A pressure cooker's lid has a small float that rises with the steam, seals its own hole and shows that there is pressure. This part is the sleeve it moves in. Datum: the lid's outer face, on a flat land 16.5 mm across.

- Lid: 1.5 thick, with a 10.2 hole.
- Nut from inside: M10 × 1, 16 across flats, 7 high. Its thread starts 2.6 under its clamping face; a silicone washer of 9.6 bore in its 1.3 deep recess must seal on a smooth surface.
- Float: 6.6 stem. A 10 mm collar rests on top of the sleeve, and a flat silicone seal, 11 across, closes against the sleeve's lower end after a lift of 5. Between collar and seal there is 16.5.
- The float must drop by its own weight, about 2 g, even when dirty.
- 80 kPa at 117 °C; food contact.
- Needed: 100,000 a year.

The float fixes the length: 16.5 mm less 5 mm of lift leaves 11.5 mm between the two end faces. I put 2 mm above the lid as a hexagon and 9.5 mm below as an M10 × 1 stub. Lid and nut take up 8.5 mm, so the stub stands 1 mm out of the nut, and the float's seal lands on a clean turned face and not on the nut.

The bore is 7 mm, which gives the 6.6 mm stem 0.2 mm all round. A 2 g float can't push through dirt, so I prefer it loose; the seal does the closing.

The hexagon is 14 mm across flats, about the most that fits the 16.5 mm land across its corners. It gives the collar a flat rest and a wrench something to hold.

The first 2.6 mm of the stub is plain, for the washer, with a thread relief after it. The part is turned from 304 hexagon bar and passivated.

CAD program (FreeCAD, mm):

```python
"""Float guide."""

import math

import FreeCAD as App
import Part
from FreeCAD import Vector

WALL = 1.5
STUB_D = 10
STUB_L = 9.5
UNDERCUT_D = 8.6
UNDERCUT_W = 1.3
RECESS_H = 1.3
SHANK_L = WALL + RECESS_H - 0.2  # the washer hugs this plain part of the stub
GUIDE_AF, GUIDE_FLANGE, GUIDE_BORE = 14, 2, 7

STUB_LINE = [(STUB_D / 2 - 0.6, -STUB_L), (STUB_D / 2, -STUB_L + 0.6), (STUB_D / 2, -SHANK_L - UNDERCUT_W), (UNDERCUT_D / 2, -SHANK_L - UNDERCUT_W),
             (UNDERCUT_D / 2, -SHANK_L), (STUB_D / 2, -SHANK_L), (STUB_D / 2, 0)]


def hex_line(af, z):
    """The top of a hexagon at z, its corners chamfered."""
    return [(af * 0.6, z - af * 0.06), (af / 2, z)]


GUIDE_LINE = hex_line(GUIDE_AF, GUIDE_FLANGE)

corner_r = GUIDE_AF / 2 / math.cos(math.pi / 6)
corners = [Vector(corner_r * math.cos(i * math.pi / 3), corner_r * math.sin(i * math.pi / 3), -20) for i in range(6)]
hexagon = Part.Face(Part.makePolygon(corners + corners[:1])).extrude(Vector(0, 0, 40))

# the profile stands in the YZ plane, so the seam falls on a flat of the hexagon
line = [(GUIDE_BORE / 2, -STUB_L), *STUB_LINE, (GUIDE_AF * 0.6, 0), *GUIDE_LINE, (GUIDE_BORE / 2, GUIDE_FLANGE)]
points = [Vector(0, r, z) for r, z in line]
profile = Part.Face(Part.makePolygon(points + points[:1]))

result = profile.revolve(Vector(0, 0, 0), Vector(0, 0, 1), 360).common(hexagon)
Part.show(result)
```
